- The shaft on which a robot's head nods. It carries a worm wheel that must slip under overload.
- Datum: middle of the wheel, x to the right.
- Ball bearings: 8 mm bore, inner faces at x ±40.6.
- Two head arms outside them, from ±48.6 to ±58.6: 8.03 mm bores, each clamped and clocked by a set screw at mid width.
- Worm wheel: 12.1 mm bore, from −5 to 5, free to turn.
- Clutch hub: 12.03 mm bore, from 5 to 18, with a 4 mm cross pin at 13.
- On the left: a 3 mm pressure plate that must not turn, a disc spring of 830 N, and a thin M12 × 1 nut.
- Magnet ring: 10 mm bore, seated at −28.
- It is lowered through 11 mm slots in walls that span ±38 to ±46.
- Loads: 4 N m at slip; up to 1,000 N across the pin at one arm, when a hand presses the head onto its stop.
- 1,000 a year.

The clutch's parts and the wheel thread on from the left, so the diameters step down that way from one shoulder. I turn the pin from C45 bar, 117 mm long.

A 14 mm collar ends at x 18. The hub bears on it, so the spring's 830 N goes into a shoulder and the cross pin carries only torque. The 12 mm body takes hub, wheel, plate and spring. It is threaded M12 × 1 for the nut, and a flat 5 mm from the centre keys the plate. Beyond it a 10 mm neck seats the magnet and passes the 11 mm slots.

The ends are ground to 8.005 mm for a light press in the bearings; small centre holes serve for grinding. Short flats under the set screws give both arms the same angle.

The 8 mm ends are the thinnest. An arm's 1,000 N acts 9.5 mm outside the bearing's middle: 9,500 N mm / 50 mm³ = 190 MPa. The full 4 N m on one end adds 40 MPa of shear. C45 yields above 300 MPa and bears both.

CAD program (CadQuery, mm):

```python
"""Pitch pin, turned about z: z here is the brief's x, from the middle of the wheel to the right."""

import cadquery as cq

PLATE = 3
WHEEL_W_TEETH = 10
YOKE_IN = 38
YOKE_OUT = 46
PITCH_BEARING = (8, 22, 7)
PIN_D = 8.005
PIN_NECK = 10
PIN_BODY = 12
PIN_COLLAR = 14
PIN_FLAT = 3.3
PIN_FLOAT = 0.1
CLUTCH_HUB = (18, 10)
CLUTCH_FLAT = 5
MAGNET_SEAT = -28
PITCH_ARM_X = YOKE_OUT + PIN_FLOAT + 2.5
PITCH_ARM_T = 10


def turned(*profile):
    """A solid of revolution about z through (diameter, height) corners."""
    points = [(d / 2, z) for d, z in profile]
    return cq.Workplane("XZ").polyline(points).close().revolve(360, (0, 0, 0), (0, 1, 0))


CLUTCH_FACE = WHEEL_W_TEETH / 2
HUB_END = CLUTCH_FACE + PLATE + CLUTCH_HUB[1]
CROSS_PIN_Z = HUB_END - CLUTCH_HUB[1] / 2
PIN_END = PITCH_ARM_X + PITCH_ARM_T
PIN_SHOULDER = YOKE_OUT + PIN_FLOAT + 1.5 - PITCH_BEARING[2]
PIN_FLATS = [s * (PIN_END - PITCH_ARM_T / 2) for s in (-1, 1)]
PIN_JOURNAL = [(PIN_D - 1, PIN_END), (PIN_D, PIN_END - 0.5), (PIN_D, PIN_SHOULDER), (PIN_NECK - 0.6, PIN_SHOULDER), (PIN_NECK, PIN_SHOULDER - 0.3)]
PIN_RIGHT = [*PIN_JOURNAL, (PIN_NECK, YOKE_IN - 4), (PIN_COLLAR, YOKE_IN - 4), (PIN_COLLAR, HUB_END)]
PIN_LEFT = [*[(d, -z) for d, z in PIN_JOURNAL], (PIN_NECK, MAGNET_SEAT), (PIN_BODY - 1.2, MAGNET_SEAT), (PIN_BODY, MAGNET_SEAT + 0.6), (PIN_BODY, HUB_END)]
PIN_KEY = (MAGNET_SEAT, 1 - CLUTCH_FACE)
SPRING_PIN_D = 4  # nominal diameter: that of the drilled hole

centre = [(0, PIN_END - 1.7), (2, PIN_END)]  # to be ground on
pin = turned(*centre, *PIN_RIGHT, *reversed(PIN_LEFT), *[(d, -z) for d, z in reversed(centre)])

arm_flats = (
    cq.Workplane("XZ")
    .pushPoints([(PIN_FLAT + PIN_D / 2, z) for z in PIN_FLATS])
    .rect(PIN_D, 6)
    .extrude(PIN_D, both=True)
)
clutch_flat = (
    cq.Workplane("XZ")
    .moveTo(CLUTCH_FLAT + PIN_BODY / 2, sum(PIN_KEY) / 2)
    .rect(PIN_BODY, PIN_KEY[1] - PIN_KEY[0])
    .extrude(PIN_BODY, both=True)
)
cross_hole = (
    cq.Workplane("YZ", origin=(0, 0, CROSS_PIN_Z))
    .circle(SPRING_PIN_D / 2)
    .extrude(PIN_BODY, both=True)
)

result = pin.cut(arm_flats).cut(clutch_flat).cut(cross_hole)
```
